Inside a jigsaw, a pinion on the motor shaft drives a gear above it. This part holds the shaft's front bearing and the gear's fixed axle, and so sets the mesh.

Datum: motor axis and the part's rear face.

- Gear axle: 25.9 mm above the motor axis and parallel to it. Its shank is 8.03 mm across and 11.5 mm long, pressed in from the front up to an 11 mm collar.
- Front bearing: 22 mm outside, 7 mm wide, entering from the rear. Its inner ring is 12.5 mm across.
- The pinion, 7.5 mm across, passes through to the front.
- The plastic housing grips the part in a pocket 13 mm deep and 28 mm wide, from 14 mm below the motor axis to 33 mm above.
- Load: 140 N up or down on the axle, 33.5 mm ahead of the rear face, 50 times a second.
- It runs up to 60 K warmer than at assembly.
- 100,000 a year.

The mesh depends on one distance, so both seats belong in one stiff piece. At this volume I die cast it in A380 aluminium, then bore both seats in one set-up.

The bearing seat is 21.98 mm, 0.02 tight. When 60 K warmer, aluminium opens away from steel by about 22 × 60 × 0.00001 = 0.013 mm, so a bearing of exactly 22 mm is still gripped. One at the low end of its tolerance may come loose when hot; that is to be tested. Behind its 7 mm depth the bore steps down to about 16 mm, which stops the outer ring and clears the inner one. A 10 mm hole then lets the pinion through.

The axle hole is 8.00 mm, 0.03 tight. The load's moment about the middle of the shank's seat is 140 × 26.25 = 3,675 N·mm, which presses the ends of the hole with about 6 × 3,675/(8 × 11.5²) = 21 MPa.

Around the axle's boss the rear is hollowed 10 mm deep. That leaves a 3 mm front web and a 2.5 mm rim, so the casting has no thick lump there. The boss runs into the top rim. The four corners round the bearing seat stay about 7 mm thick and may hold pores, so I core the seat close to size and boring takes little of the sound skin. The outside is drafted 1.5 degrees.

The part in OpenSCAD (millimetres):

```openscad
// Support. +X points down and +Z to the rear; constants ending in _Z are heights above the saw's sole.

$fn = 96;

MODULE = 0.7;
PINION_TEETH = 8;
GEAR_TEETH = 65;
SHIFT = 0.5;
MOTOR_Z = 70;
GEAR_Z = MOTOR_Z + MODULE * ((PINION_TEETH + GEAR_TEETH) / 2 + SHIFT);
SUPPORT_T = 13;
SUPPORT_W = 28;
SUPPORT_Z = [56, 103];
SUPPORT_SEAT = 21.98;
AXLE_D = 8;

eps = 0.01;

// the rear face is Z = 0 and the rotor is the Z axis
low = MOTOR_Z - SUPPORT_Z[0];
top = MOTOR_Z - SUPPORT_Z[1];
axle = MOTOR_Z - GEAR_Z;
side = SUPPORT_W / 2;

boss_r = (AXLE_D + 6.6) / 2;

// rounded block that narrows from Z = 0 down to -depth and rises by extra above Z = 0
module rounded(length, width, radius, depth, taper, extra = 0) {
    hull()
        for (x = [-1, 1], y = [-1, 1])
            translate([x * (length / 2 - radius), y * (width / 2 - radius), -depth])
                cylinder(
                    h = depth + extra,
                    r1 = radius - depth * tan(taper),
                    r2 = radius + extra * tan(taper)
                );
}

module block() {
    translate([(low + top) / 2, 0, 0])
        rounded(low - top, 2 * side, 4, SUPPORT_T, 1.5);
}

module boss() {
    translate([axle, 0, -10 - eps])
        cylinder(
            h = 10 + 3 * eps,
            r1 = boss_r + eps * tan(3),
            r2 = boss_r - (10 + 2 * eps) * tan(3)
        );
}

// pocket around the boss of the axle
module hollow() {
    difference() {
        translate([(top - 11) / 2, 0, 0])
            rounded(-top - 16, 2 * side - 5, 1.5, SUPPORT_T - 3, 3, eps);
        boss();
    }
}

// for bearing 608
module seat() {
    rotate_extrude()
        polygon([
            [0, eps],
            [SUPPORT_SEAT / 2, eps],
            [SUPPORT_SEAT / 2, -7],
            [8 + 3 * tan(5), -7],
            [8, -10],
            [5 + (SUPPORT_T - 10) * tan(5), -10],
            [5, -SUPPORT_T],
            [5, -SUPPORT_T - eps],
            [0, -SUPPORT_T - eps]
        ]);
}

module axle_hole() {
    translate([axle, 0, -SUPPORT_T - eps])
        cylinder(h = SUPPORT_T + 2 * eps, d = AXLE_D);
}

difference() {
    block();
    hollow();
    seat();
    axle_hole();
}
```
